Two roller bearings carry the idler wheel of a rubber track. Something must hold their inner rings apart while the axle clamps the whole stack.

- Inner rings: 20 mm bore, 32 mm outside, facing each other 82 mm apart.
- Axle through the middle: 19.99 mm, tightened by an M18 x 1.5 thread.
- The hub round it has a 40 mm bore and turns; the spacer stands still.
- The seats of the outer rings lie 81.4 mm apart. If the inner rings come closer than that, the clamp force passes through the rollers.
- It runs in grease behind seals.
- 50 pieces a year.

All it does is carry clamp force from ring to ring, so a length of standard steel tube will serve. I take 26.9 by 3.2 mm in S235, sawn a little long, faced to 82 mm in the lathe and zinc-plated.

The 20.5 mm bore slides over the axle with 0.25 mm all round. Tube as delivered may not: with its outside 0.5 mm under size and its wall 10% over, the bore is 26.4 - 2 x 3.52 = 19.4 mm. So any tight bore is opened to 20.5 mm in the lathe. The outside stays within the 32 mm inner rings and leaves 6.5 mm to the turning hub. The tube's section is 238 mm2 at full size, but only 213 mm2 with its outside 0.5 mm and its wall 10% under, so it may yield at 213 x 235 = 50 kN; the axle must be tightened to less than that.

Length is the one size that matters. The bearings have 0.6 mm of end float, and each tenth that the spacer is short takes a tenth of it away. Facing should hold 0.2 mm, with both ends square within 0.02 mm so that the rings are not tilted. The saw alone won't do: it can leave an end 0.1 mm out across the 26.9 mm, which is 13 minutes of arc, and cylindrical roller bearings stand only about 4. Both ends are deburred, so that no chip gets into the grease.

The part in OpenSCAD (millimetres):

```openscad
// Idler spacer.

$fn = 96;

IDLER_SEAT = 41;
IDLER_SPACER_D = 26.9;
IDLER_SPACER_WALL = 3.2;

eps = 0.01;

module tube(d, wall, length) {
    difference() {
        cylinder(d = d, h = length);
        translate([0, 0, -eps])
            cylinder(d = d - 2 * wall, h = length + 2 * eps);
    }
}

tube(IDLER_SPACER_D, IDLER_SPACER_WALL, 2 * IDLER_SEAT);
```
